The shaft at the heart of a soft-serve beater turns inside a freezing cylinder and is pulled out forward every day for washing.

Distances run rearward from the cylinder's front face:
- front bush: bore 16.25 mm, from -18 (closed end) to +2.2 mm;
- five carrier plates, 5 mm thick and bored 25.3 mm, centred at 15, 60, 168, 276 and 384 mm, to be welded on;
- a rubber V-ring for a 25 mm shaft, which seals against the end wall at 396 mm; the wall's hole is 27 mm;
- drive socket: 20 mm square, from 434 to 459 mm; a 19.5 mm drilled hole runs on behind its floor.

Torque is 36 N·m at 181 rpm. If the product freezes solid, the drive stalls with 173 N·m. The shaft must find its socket blind, at arm's length. It touches milk mix and cleaning agents. We need 360 a year.

Milk, detergent and welding point to 304 stainless. The V-ring and plates want 25 mm, so I start from ground bar of that size and leave most of it untouched, with a good surface for the seal.

The front is turned to a 16 mm journal that runs in the bush with 0.25 mm of play. Its shoulder is at 2.5 mm, 0.3 mm behind the bush.

The tail is milled to a 19.7 mm square, 0.3 mm under the socket. A full square of that size measures 27.9 mm across corners, so the 25 mm bar leaves them rounded, which helps it enter. The end also tapers to 17 mm, and stops 1 mm short of the socket's floor.

That taper lets the shaft find the socket blind. One to 21 mm would trim only the corners: the flats would run to the very end with 0.15 mm of room a side, while the end wall's hole lets the shaft sit 1 mm off centre. Over the last 4 mm I taper to 17 mm, which gives 1.5 mm a side. So slim an end could slip into the drilled hole behind the socket's floor, so the square starts at 433 mm: its shoulder meets the socket's rim and stops the shaft after 1 mm.

Stall gives 173,000 / (0.208 x 19.7³) = about 110 MPa of shear in the square. That is close to soft 304's yield, and acceptable only because a stall is rare and short.

CAD program (OpenSCAD, mm):

```openscad
// Beater shaft.

$fn = 96;
eps = 0.01;

HEAD_Y = 184;
// the square bears the motor's stall on one cylinder, 173 N m
BEATER_D = 25;
BEATER_SQUARE = 20;
SQUARE_PLAY = 0.3;
BEATER_SOCKET = 24;
JOURNAL_D = 16;
BUSH_L = 18;
GEARBOX_Y = 665;
NOSE = 47;
BEATER_END = GEARBOX_Y - NOSE - HEAD_Y + BEATER_SOCKET;
BEATER_SHAFT = [
    [JOURNAL_D - 2, -BUSH_L + 1],
    [JOURNAL_D, -BUSH_L + 2],
    [JOURNAL_D, 2.5],
    [BEATER_D, 2.5],
    [BEATER_D, BEATER_END - 4],
    [BEATER_D - 8, BEATER_END]
];  // the tail's taper is slimmer than the square, and finds the socket blind


// A profile of [diameter, z] revolved about z.
module turned(profile) {
    rotate_extrude()
        polygon(concat(
            [[0, profile[0][1]]],
            [for (p = profile) [p[0] / 2, p[1]]],
            [[0, profile[len(profile) - 1][1]]]
        ));
}


module beater_shaft() {
    difference() {
        turned(BEATER_SHAFT);
        translate([0, 0, BEATER_END - BEATER_SOCKET - 1])  // the shoulder stops on the socket's rim
            linear_extrude(BEATER_SOCKET + 1 + eps)
                difference() {
                    circle(BEATER_D);
                    square(BEATER_SQUARE - SQUARE_PLAY, center = true);
                }
    }
}


beater_shaft();
```
